One of two opposed jaws in an air gripper; it carries a long finger. Coordinates are for the closed jaw: x outward from the gripper's axis, z up from its base.

- Guide: two fixed rails with 45° noses. They stand 18.6 apart at the root (z = 23 to 34) and 12 apart at the tip.
- Drive: a wedge on the axis moves down to close. Its T-slot slants outward and down at 45° from (3, 30.1). It is 7.2 wide and 2.2 deep, under 2 mm lips that leave a 4 mm mouth.
- Floor at z = 21.5. Between x = ±9 a bridge rises from it to z = 22.9, with corners that reach x = ±15.5 at the slot's sides; it carries a rod guide, 13 mm in diameter, up to z = 24.7. A cover plate spans x = ±9 from z = 36.5 to 38.5.
- Finger: seat at z = 39, two M3 screws at x = 14.5 and 26.5, with 5 mm centring sleeves, 3 long, half in each part.
- Travel 6 mm outward. The wedge pulls with up to 340 N when this jaw meets the part first; the finger then presses with up to 150 N, 62 mm above its seat, and with about 75 N in a normal grip.
- 600 a year.

The finger's lever rules this part. Gripping tips the jaw with 75 N × 73 mm = 5.5 N m about the rails, and with twice that when it meets the part first, so it needs length in the guide. The bar runs from x = 0.5 to 33. Its full width engages over the outer 24 to 26 mm on the rails' upper flanks, but the slant behind the hook leaves only 17 to 20 mm on the lower ones. The tipping jaw bears on the upper flanks at its outer end and on the lower ones at its inner end, some 18 mm apart. Even without the hook's downward pull, which helps, that is 11 N m / 18 mm = 610 N at each end when it meets the part first, and hardened flanks bear that easily.

Each flank has a groove for the rail's nose, with 0.02 mm of play, which gives the jaw an hourglass section. At the inner end a slanted hook fills the wedge's T-slot: 6.8 mm wide, on a 3.6 mm neck. The side play there is larger, 0.2 mm, so the rails guide the jaw and the wedge only pulls.

Hook and flanks slide under load, so the jaw is 16MnCr5, milled from bar, case-hardened and ground there. The nose is tapered to find its way between the rails.

On top a 10 mm wide pad rises to the finger. It starts at x = 10, which clears the cover plate by 1 mm when closed.

CAD program (build123d, mm):

```python
"""Parallel jaw."""

import math
from types import SimpleNamespace
from build123d import *

PITCH = {2: 0.4, 3: 0.5, 4: 0.7, 5: 0.8, 6: 1}
LEAD_IN = 0.3
REAM_STOCK, REAM_RUN_OUT, TAP_RUN_OUT = 0.2, 0.5, 1.6  # under a reamed hole's diameter; past its depth; past a thread, in pitches
SLEEVE_D = 5
SLEEVE_SEAT = 1.6
TOOL_ANGLE = 45
FACE_LONG, FACE_SHORT = 18, 8.7  # M4 pattern of a tool face, drilled both ways round
FACE_SCREWS = [(i * a, j * b) for a, b in ((FACE_SHORT, FACE_LONG), (FACE_LONG, FACE_SHORT)) for i in (-1, 1) for j in (-1, 1)]
VALVE_PITCH = 5.5  # from port to port
FACE_PORTS = [(0, -VALVE_PITCH), (0, VALVE_PITCH)]
COUPLER_D = 52
COUPLER_L = 54
CHANNEL_D, CHANNEL_LOW, CHANNEL_MID, CHANNEL_HIGH = 2.5, 3.8, 5.5, 6.9
CLIP_Z = 1.5
CLIP_SLOT = 1.3
CAP_T = 3.5
CAP_STEP = 1
CAP_LEAD = 0.25
STOP_H = 0.7
PISTON_T = 4.4
PISTON_BOSS_H = 0.6
PARTITION = 3.5
WEDGE_GAP = 0.4
HOOK_ROOT, HOOK_T, LIP_T, HOOK_W, NECK_W, HOOK_PLAY, HOOK_SIDE_PLAY = 3, 2.2, 2, 7.2, 4, 0.06, 0.2
JAW_PAD_W = 10
JAW_PAD_FROM = 10
JAW_THREAD = 6.8
JAW_NOSE_W = 5.6
JAW_GAP = 0.3
TOP_PLATE_SINK = 1
SWITCH_INSET = 1.4
TWO = SimpleNamespace(
    jaws=[0, 180], opened=0, length=76, width=36, height=37.5, corner=3, corner_r=1, base_length=52, base_height=14,
    slot_w=18.6, rail_z=23, rail_h=11, rail_back=10.6, rail_nose=6,
    jaw_w=18.2, jaw_end=33, jaw_top=39, jaw_bottom=21.8, finger_back=33.5,
    mounts=[(21, 14.3), (-21, 14.3), (21, -14.3), (-21, -14.3)], mount_well=5.8,  # both sleeves on the rear side: it seats one way only
    cross_x=21, cross_z=17, cross_well=7.4, side_x=16, side_z=9, spare_hole=(-8.5, 18.5),
    seam_z=25.5, seam_depth=0.2, end_hole_y=11.5, end_hole_z=22, end_hole_d=2,
    plate_l=18, plate_w=36, plate_screws=[(0, -14.5), (0, 14.5)], end_slot_y=9.5, face_screws=FACE_SCREWS[:4],
    stroke=6, bore=28, wedge_angle=45, wedge_h=5, wedge_w=11.4, jaw_tip=0.5, guide_rise=3.2, bridge_l=18, bridge_top=22.9, bridge_r=6.5,
    jaw_play=0.02, rail_play=0.04, rail_lead=0.8, rail_notch=2.1, rail_pin_y=11.1, rail_pin_depth=10,
    clip_groove=31.4, clip_lug=4.8, clip_width=3, clip_hole=2, clip_gap=5.5,  # DIN 472 30 x 1.2
    mount_seat=12.5, mount_screw=20, cross_depth=6, side_galleries=[(4.2, 9), (CHANNEL_D, 13)], spare_depth=3, switch_x=10, plug=4,
    rod_port=(17.3, -VALVE_PITCH), base_port=(-17.3, VALVE_PITCH), rod_passage=(10.2, -3.2), base_passages=[(-11, 3.2), (-11, -5.5)],
)
THREE = SimpleNamespace(
    jaws=[90, 210, 330], opened=4, diameter=65, flats=23.5, height=33, corner=4, base_d=50, base_height=15.5, cove=4,
    belt_flats=26.5, belt_top=22,  # the belt stands outside the base, so that the side plugs have whole seats
    slot_w=10.2, tooth_depth=1.6, tooth_t=1.7, tooth_pitch=3.4, teeth=3,
    jaw_end=29.5, jaw_top=34.8, jaw_bottom=21.8, finger_back=32.7,
    mount_circle=42, mount_seat=25.5, mount_well=6.6, port_angle=15, side_z=10.3, side_seat=24, bracket_pitch=14, bracket_z=18.5,
    stroke=4, bore=30, wedge_angle=50, wedge_h=6.2, jaw_tip=2.8, guide_rise=0, jaw_play=0.05, mouth_x=31, port_circle=39, passage_angle=27, passage_circle=24.4,
    clip_groove=33.7, clip_lug=5.4, clip_width=3.2, clip_hole=2.5, clip_gap=6.6,  # DIN 472 32 x 1.2
    mount_screw=35, bracket_depth=4, plate_d=34, plate_circle=28.2, switch_angle=120, plug=3,
    face_screws=[(-FACE_LONG, -FACE_SHORT), (FACE_LONG, -FACE_SHORT), (-FACE_SHORT, FACE_LONG), (FACE_SHORT, FACE_LONG)],
)
FINGER_SCREWS = [7, 19]
SIN = math.sin(math.radians(TOOL_ANGLE))
CAP_Z = CLIP_Z + CLIP_SLOT
BORE_Z = CAP_Z + CAP_T
PISTON_Z = BORE_Z + STOP_H
DOWN = (Align.CENTER, Align.CENTER, Align.MAX)


def polar(r, angle):
    return r * math.cos(math.radians(angle)), r * math.sin(math.radians(angle))


for gripper in (TWO, THREE):
    gripper.clip_bore = gripper.bore + 2 * CAP_STEP
    gripper.cap_bore = gripper.clip_bore - 2 * CAP_LEAD
    gripper.ratio = math.tan(math.radians(gripper.wedge_angle))  # the piston's travel to a jaw's
    gripper.bore_top = PISTON_Z + PISTON_T + PISTON_BOSS_H + gripper.stroke * gripper.ratio
    gripper.floor = gripper.bore_top + PARTITION
    gripper.wedge_top = gripper.floor + gripper.guide_rise + WEDGE_GAP + gripper.wedge_h
    gripper.lip_end = gripper.wedge_h / math.sin(math.radians(gripper.wedge_angle)) + HOOK_T / gripper.ratio  # down a T-slot
    gripper.plate_z = gripper.height - TOP_PLATE_SINK
    gripper.deck = gripper.plate_z - JAW_GAP
THREE.mounts = [polar(THREE.mount_circle / 2, a) for a in (30, 150, 270)]
THREE.base_port, THREE.rod_port = (polar(THREE.port_circle / 2, 270 + k * THREE.port_angle) for k in (1, -1))
THREE.base_passages = [polar(THREE.passage_circle / 2, 270 + THREE.passage_angle)]
THREE.rod_passage = polar(THREE.passage_circle / 2, 270 - THREE.passage_angle)
THREE.plate_screws = [polar(THREE.plate_circle / 2, a + 180) for a in THREE.jaws]


def facing(origin, normal, x_dir=None):
    """The place of a hole or screw: its z points out of the work."""
    return Location(Plane(origin, x_dir=x_dir, z_dir=normal))


def on(frame, points, z=0):
    return [frame * Pos(x, y, z) for x, y in points]


def on_end(points, y):
    """Places at (x, z) on a face that looks to the front or the rear."""
    return [facing((x, y, z), (0, math.copysign(1, y), 0)) for x, z in points]


def hook_frame(gripper, top):
    """On the floor of a wedge's T-slot: z stands square on it, x runs down the slant."""
    return Pos(HOOK_ROOT, 0, top) * Rot(0, gripper.wedge_angle, 0)


def outline(corners, mirrored=False):
    """A polygon through (x, y, corner radius); mirrored, these are its right half."""
    corners = corners + [(-x, y, r) for x, y, r in reversed(corners)] * mirrored
    with BuildSketch() as sketch:
        Polygon(*[(x, y) for x, y, _ in corners], align=None)
        for x, y, r in corners:
            if r:
                fillet(sketch.vertices().sort_by_distance((x, y, 0))[0], r)
    return sketch.sketch


def about_x(half):
    """A polygon that is symmetric about x, through the points of its upper half from right to left."""
    return outline([(x, y, 0) for x, y in half] + [(x, -y, 0) for x, y in reversed(half)])


def drilled(d, depth):
    Cylinder(d / 2, depth, align=DOWN, mode=Mode.SUBTRACT)


def seat(d, depth):
    """A hole that something is pushed into, with its lead-in."""
    drilled(d, depth)
    Cone(d / 2, d / 2 + LEAD_IN, LEAD_IN, align=DOWN, mode=Mode.SUBTRACT)


def reamed(d, depth):
    seat(d, depth)
    drilled(round(d - REAM_STOCK, 1), depth + REAM_RUN_OUT)


def tapped(d, depth, pitch=None):
    pitch = pitch or PITCH[d]
    drilled(d, depth)
    drilled(d - pitch, depth + TAP_RUN_OUT * pitch)


def channel(face_port, gripper_port, z, rim):
    """A cross-drilling through both ports: its mouth on the rim, its length and its height."""
    a, b = Vector(*face_port, z), Vector(*gripper_port, z)
    way = (b - a).normalized()
    along = a.X * way.X + a.Y * way.Y
    length = math.sqrt(along**2 + rim**2 - a.X**2 - a.Y**2) - along
    return SimpleNamespace(face_port=face_port, gripper_port=gripper_port, z=z, mouth=facing(a + way * length, way), length=length + 0.5)


TWO.channels = [
    SimpleNamespace(face_port=a, gripper_port=b, z=CHANNEL_MID, mouth=facing((-COUPLER_L / 2, a[1], CHANNEL_MID), (-1, 0, 0)), length=COUPLER_L / 2 + max(a[0], b[0]) + 0.5)
    for a, b in zip(FACE_PORTS, (TWO.rod_port, TWO.base_port))
]
THREE.channels = [channel(a, b, z, COUPLER_D / 2) for a, b, z in zip(FACE_PORTS, (THREE.base_port, THREE.rod_port), (CHANNEL_LOW, CHANNEL_HIGH))]
TWO.switch_slots = [(x, TWO.width / 2 - SWITCH_INSET) for x in (TWO.switch_x, -TWO.switch_x)]
TWO.switch_slots += [(i * (TWO.base_length / 2 - SWITCH_INSET), j * TWO.end_slot_y) for i in (-1, 1) for j in (-1, 1)]
TWO.side_ports = on_end([(-TWO.side_x, TWO.side_z), (TWO.side_x, TWO.side_z)], -TWO.width / 2)
TWO.rail_pins = [(0, -TWO.rail_pin_y), (0, TWO.rail_pin_y)]
TWO.end_holes = [facing((i * TWO.length / 2, j * TWO.end_hole_y, TWO.end_hole_z), (i, 0, 0)) for i in (-1, 1) for j in (-1, 1)]
THREE.tiers = [(THREE.belt_flats, THREE.base_height - THREE.cove), (THREE.flats, THREE.belt_top)]  # flats, and the height from which they are cut
THREE.switch_slots = [polar(THREE.base_d / 2 - SWITCH_INSET, a) for a in (THREE.switch_angle, 180 - THREE.switch_angle)]
THREE.side_ports = [facing((*polar(THREE.side_seat, a), THREE.side_z), (*polar(1, a), 0)) for a in (270 - THREE.port_angle, 270 + THREE.port_angle)]
THREE.bracket_holes = [Rot(0, 0, a) * facing((THREE.diameter / 2, k * THREE.bracket_pitch / 2, THREE.bracket_z), (1, 0, 0)) for a in THREE.jaws for k in (-1, 1)]
THREE.tooth_z = [THREE.jaw_bottom + k * THREE.tooth_pitch for k in range(THREE.teeth)]


def jaw_screws(gripper):
    return [(gripper.finger_back - x, 0) for x in FINGER_SCREWS]


def jaw_bar(gripper, width):
    """Its pointed nose leads the hook into the wedge, and the jaw into its guide."""
    return about_x([(gripper.jaw_end, width / 2), (gripper.jaw_tip + (width - JAW_NOSE_W) / 2, width / 2), (gripper.jaw_tip, JAW_NOSE_W / 2)])


def jaw_features(gripper):
    """The hook, the pad and its holes on a jaw's bar, as it lies when closed."""
    frame, deck = hook_frame(gripper, gripper.wedge_top), gripper.deck
    size, shoulder = 2 * gripper.jaw_end, HOOK_T + LIP_T + JAW_GAP
    with Locations(frame * Pos(0, 0, HOOK_PLAY)):
        Box(size, size, size, align=DOWN, mode=Mode.SUBTRACT)
    for side, edge in ((1, Align.MIN), (-1, Align.MAX)):
        with Locations(frame * Pos(0, side * (HOOK_W / 2 - HOOK_SIDE_PLAY), 0)):
            Box(size, size, shoulder, align=(Align.CENTER, edge, Align.MIN), mode=Mode.SUBTRACT)
        with Locations(frame * Pos(0, side * (NECK_W / 2 - HOOK_SIDE_PLAY), HOOK_T - HOOK_PLAY)):
            Box(size, size, shoulder - HOOK_T + HOOK_PLAY, align=(Align.CENTER, edge, Align.MIN), mode=Mode.SUBTRACT)
    with Locations((JAW_PAD_FROM, 0, deck)):
        Box(gripper.jaw_end - JAW_PAD_FROM, JAW_PAD_W, gripper.jaw_top - deck, align=(Align.MIN, Align.CENTER, Align.MIN))
    with Locations(on(Location(), jaw_screws(gripper), gripper.jaw_top)):
        tapped(3, JAW_THREAD)
        reamed(SLEEVE_D, SLEEVE_SEAT)


def rail_flanks(play):
    """The nose of a guide rail, as (y, z) from its lower root to its upper."""
    root, nose = TWO.slot_w / 2, TWO.rail_nose
    low, high = TWO.rail_z - play / SIN, TWO.rail_z + TWO.rail_h + play / SIN
    run = root - nose + 4 * play
    return [(root, low), (root - run, low + run), (root - run, high - run), (root, high)]


with BuildPart() as jaw:
    extrude(Plane.XY.offset(TWO.jaw_bottom) * jaw_bar(TWO, TWO.jaw_w), TWO.deck - TWO.jaw_bottom)
    for side in (-1, 1):
        extrude(Plane.YZ * outline([(side * y, z, 0) for y, z in rail_flanks(TWO.jaw_play)]), TWO.jaw_end, dir=(1, 0, 0), mode=Mode.SUBTRACT)
    jaw_features(TWO)

result = jaw.part
```
